A pool cleaner that floods with water needs lift high up inside its side panels, added in equal layers: three on the left, where the drive is, and two on the right, each lifting about 1.5 N down to 3 m depth. With y along the travel from the robot's middle and z up from the floor, the bay is bounded by y = ±99, a shelf at z = 67.5 and a roof no lower than z = 171 out to y = ±50, falling to 157 at y = ±92; it is 30 mm deep. On the left a ring rib round the cable entry, 6 mm high, reaches into it as far as y = 93.5 at z = 126. Screw wells about 17 mm across, stepped down to 14 mm in the innermost 7.5 mm, cross it at y = ±60, z = 140 on both sides, and at y = ±68, z = 87.5 on the left only. One shape should serve both sides, 100,000 a year.

The lift must survive a puncture, so each layer is closed-cell foam, cut from 10 mm sheet on a steel-rule die. Three layers fill the 30 mm bay.

The outline follows the bay: 184 mm wide, from z = 68 up to 155 at its edges and 170 in the middle, with corners rounded by 15 mm. That leaves about 17,500 mm², or 175 cm³, which displaces 1.7 N of water at the surface. At 3 m the water presses with 0.3 bar more, and a foam with no stiffness of its own would shrink to 175 / 1.3 = 135 cm³, or 1.3 N. So the sheet must be a firm grade that loses no more than a tenth of its volume at that pressure, which leaves about 1.5 N after the foam's own weight.

Four holes of 12.5 mm stretch over the 17 mm wells and grip them, so nothing else has to hold the foam during assembly. On the right the two lower holes stay empty. That gives away a little lift, but one die then cuts every layer.

The model, in FreeCAD:

```python
"""One layer of the side float, which lifts the centre of buoyancy over the centre of mass. It is drawn flat: X is the robot's y, Y is its z from the floor, and the thickness runs along Z."""

import FreeCAD as App
import Part
from FreeCAD import Vector

SIDE_FLOAT_T = 10
SIDE_FLOAT_R = 15
SIDE_FLOAT_HOLE = 12.5
SIDE_FLOAT_EDGE = ((92, 68), (92, 155), (50, 170))
POST_Y = 60
POST_LOW_Z = 26
POST_TOP_Z = 140
TENSIONER_Y, TENSIONER_Z = 68, 87.5
SIDES = (-1, 1)


def both_ways(points):
    """Half an outline, completed by its mirror image."""
    return [*points, *((-u, v) for u, v in reversed(points))]


SIDE_POSTS = [(j * POST_Y, z) for z in (POST_LOW_Z, POST_TOP_Z) for j in SIDES]
TENSIONERS = [(j * TENSIONER_Y, TENSIONER_Z) for j in SIDES]
SIDE_FLOAT_HOLES = SIDE_POSTS[2:] + TENSIONERS

outline = [Vector(u, v, 0) for u, v in both_ways(SIDE_FLOAT_EDGE)]
blank = Part.Face(Part.makePolygon(outline + outline[:1]))
foam = blank.extrude(Vector(0, 0, SIDE_FLOAT_T))
corners = [e for e in foam.Edges if e.BoundBox.ZLength > SIDE_FLOAT_T / 2]
foam = foam.makeFillet(SIDE_FLOAT_R, corners)
for u, v in SIDE_FLOAT_HOLES:
    foam = foam.cut(Part.makeCylinder(SIDE_FLOAT_HOLE / 2, SIDE_FLOAT_T, Vector(u, v, 0)))

result = foam
Part.show(result)
```
